A small motor's front bearing must be held against its shoulder when the shaft is pushed inward with 39.2 N. The datum is the rear face of the bearing's outer ring, 19 mm across, which may be touched only outside 16 mm. The surrounding casting ends 0.2 mm ahead of that face and has three 2.2 mm clearance holes on a 24 mm circle, reachable only from the front. Behind the datum there is a round room of 31 mm, and the potted winding begins at 3.1 mm. The place is dry and reaches about 90 °C; yearly need is 60,000.

Only a flat ring is needed, so it is pierced and blanked from DC01 sheet, then drilled, tapped and zinc plated.

The screws can come only from the front, so the plate has to be its own nut. It carries three M2 threads on the 24 mm circle. At 2 mm thick, each has five turns of 0.4 mm pitch. Tightening to 0.15 N m loads each with about 0.15 / (0.2 × 0.002) = 375 N, far more than its share of the push, 39.2 / 3 = 13 N. With three quarters of the thickness counted, the plate's thread is sheared at 375 / (π × 2 × 1.5) = 40 MPa, and DC01 bears about 150 MPa. That thickness leaves 1.1 mm to the winding.

The bore of 16.4 mm keeps clear of everything inside 16 mm and overlaps the outer ring by 1.3 mm. The outside of 30.6 mm drops into the 31 mm room with 0.2 mm all round. The plate needs no step: the bearing stands 0.2 mm proud, so a flat face meets the ring first and clamps it.

The model, in OpenSCAD:

```openscad
// Bearing retainer. z points to the front; the face at z = 2 lies on the bearing's outer ring.

$fn = 96;
eps = 0.01;

M2 = 2;
RETAINER_CIRCLE = 24;
RETAINER_ANGLES = [90, 210, 330];
RETAINER_D = 30.6;
RETAINER_BORE = 16.4;
RETAINER_THICK = 2;  // its screws are tightened to 0.15 N m

module plate() {
    difference() {
        cylinder(d = RETAINER_D, h = RETAINER_THICK);
        translate([0, 0, -eps])
            cylinder(d = RETAINER_BORE, h = RETAINER_THICK + 2 * eps);
        for (a = RETAINER_ANGLES)
            rotate([0, 0, a])
                translate([RETAINER_CIRCLE / 2, 0, -eps])
                    cylinder(d = M2, h = RETAINER_THICK + 2 * eps);
    }
}

plate();
```
